A hydraulic power unit of about 18 kg with oil has to stand on the 3 mm steel floor of a tracked vehicle that shakes. Please design what goes between them.

The unit rests only on the foot of its valve block, 132 x 32 mm. The foot has two M10 threads, 16 mm deep and 83 mm apart on its long centre line, for M10 x 25 bolts from below the floor. The oil tank starts right at one long edge of the foot and hangs 4 mm lower than it. The motor's flange is at the other edge and ends 4 mm above it. The tank must not touch the floor. Water can stand on the floor for a while. 120 a year.

The tank hangs below the unit's only foot, so the foot must be raised. One piece of 10 mm mild steel plate does it: the tank then clears the floor by 6 mm.

The pad is 132 mm long like the foot, but only 30 mm wide. The foot is 32, and a wider pad would run under the tank, which hangs lower than the pad's top. This leaves 1 mm on each side.

Two 11 mm holes, 83 mm apart, let the M10 bolts through. Floor and pad take 13 mm of the 25, so 12 mm is left in the block's thread.

The pad is laser-cut with 5 mm corners, welded to the floor and painted with it. Welded down, it stiffens the thin sheet where the weight shakes, and it cannot get lost when the unit is taken out.

The model, in FreeCAD:

```python
"""Pump pad."""

import FreeCAD as App
import Part
from FreeCAD import Vector

PUMP_PAD_T = 10
PUMP_PAD_L = 132
PUMP_PAD_W = 30
MANIFOLD_HOLES = 83
SIDES = (-1, 1)
PUMP_HOLES = [(0, way * MANIFOLD_HOLES / 2) for way in SIDES]
w = PUMP_PAD_W
h = PUMP_PAD_L
t = PUMP_PAD_T
holes = PUMP_HOLES
d = 11
r = 5

pad = Part.makeBox(w, h, t, Vector(-w / 2, -h / 2, 0))
corners = [
    e for e in pad.Edges
    if abs(e.BoundBox.ZLength - t) < 0.01 and abs(e.CenterOfMass.z - t / 2) < 0.01
]
pad = pad.makeFillet(r, corners)

result = pad.cut([Part.makeCylinder(d / 2, t, Vector(x, y, 0)) for x, y in holes])
Part.show(result)
```
